- Role: one of two facing fingers that pick up plush toys about 90 mm across and up to 150 g, in front of visitors.
- Datum: the jaw's pivot. The two pivots are 9 mm either side of the gripper's centre line.
- Jaw: 10 mm wide, reaching 28 mm from the pivot. The finger lies on its outer face, 4 mm outside the pivot, starting 11.5 mm along the jaw. M3 threads are 15.5 and 23.5 mm along.
- Travel: from 10° past parallel (closing) to 30° open. The fingers themselves must stop the closing before the jaws reach their own limit.
- Torque: 0.5 N m a jaw.
- It must not snag or cut the plush, and has to spring back if it is knocked.
- It is wiped clean daily.
- 600 a year.

A soft toy is held best in a hollow, so the finger is a spoon: a bowl about 63 × 37 mm and 9 mm deep on a flat 13 mm stem. It is 103 mm long. The tips then meet at 6.5° past parallel, before the jaws' own limit, and stand 139 mm apart at 30°, which leaves about 25 mm each side of a toy.

At the bowl's middle, 80 mm from the pivot, 0.5 N m presses with 6.2 N. The weakest section is the stem at the outer screw hole, 9.6 × 2 mm, whose rounded edges leave a section modulus of 6.2 mm³: 6.2 × 57 / 6.2 = 57 MPa. When the fingers shut on nothing, their tips, 114.5 mm from the pivot, press with 4.37 N, and the same section bears more: 4.37 × 91 / 6.2 = 64 MPa. That is low for hardened 420 stainless, which also springs back from a knock and wipes clean.

The blank is cut by laser, dished in a simple press tool, then trimmed, pierced, rounded along its edges, hardened and tempered. The outline is rounded, and the bowl blends into the flat rim, so no corner catches the plush. Left square from trimming, the edges of the 2 mm sheet could still snag or cut it, so both are rounded to 0.5 mm all round. To take that radius on the flat, the rim runs at least 0.7 mm past the bowl's blend, which makes the finger 45 mm wide.

CAD program (CadQuery, mm):

```python
"""Spoon finger.

The origin is the middle of the stem's end, on the jaw's outer face: 11.5 mm along the jaw from the pivot and 4 mm outside it.
x runs along the jaw toward the tip, z outward, away from the other finger.
"""

import cadquery as cq

CLEAR = {3: 3.4, 4: 4.5, 5: 5.5, 6: 6.6, 8: 9, 10: 11, 12: 13.5}
SPOON_T, SPOON_STEM, SPOON_BOWL_X, SPOON_DEPTH, SPOON_ALONG, SPOON_ACROSS = 2, 13, 69, 9, 60, 24

FINGER_SPOTS = [(4, 0), (12, 0)]


def mirrored(half):
    return half + [(x, -y, r) for x, y, r in reversed(half)]


def spoon_form(offset):
    """All that lies on the hollow side of a spoon's face (offset 0) or of its back (offset SPOON_T)."""
    above = cq.Workplane("XY").box(150, 80, 20, centered=(True, True, False)).translate((SPOON_BOWL_X, 0, -3))
    base = cq.Workplane("XY").box(150, 80, 20 + offset).translate((50, 0, offset - (20 + offset) / 2))
    return (
        cq.Workplane(obj=cq.Solid.makeTorus(SPOON_ALONG - SPOON_ACROSS, SPOON_ACROSS + offset))
        .rotate((0, 0, 0), (1, 0, 0), 90)
        .translate((SPOON_BOWL_X, 0, SPOON_DEPTH - SPOON_ALONG))
        .intersect(above)
        .union(base)
        .edges()
        .filter(lambda e: abs(e.Center().z - offset) < 0.01 and e.geomType() != "LINE")
        .fillet(6 - offset)
    )


# (x, y, corner radius)
SPOON_EDGE = mirrored([(0, -SPOON_STEM / 2, 2), (SPOON_BOWL_X - 35, -SPOON_STEM / 2, 12), (SPOON_BOWL_X - 18, -22.5, 38), (SPOON_BOWL_X + 17, -22.5, 32), (SPOON_BOWL_X + 34, -8.5, 13)])

blank = cq.Workplane("XY", origin=(0, 0, -1)).polyline([(x, y) for x, y, _ in SPOON_EDGE]).close().extrude(20)
for x, y, radius in SPOON_EDGE:
    blank = blank.edges(cq.selectors.NearestToPointSelector((x, y, 9))).fillet(radius)

spoon = spoon_form(SPOON_T).intersect(blank).cut(spoon_form(0))

rim = [e for face in spoon.faces("|Z").vals() for e in face.outerWire().Edges()]
spoon = spoon.newObject(rim).fillet(0.5)  # both edges of the rim, so that they don't cut the plush

holes = cq.Workplane("XY").pushPoints(FINGER_SPOTS).circle(CLEAR[3] / 2).extrude(SPOON_T)
result = spoon.cut(holes)
```
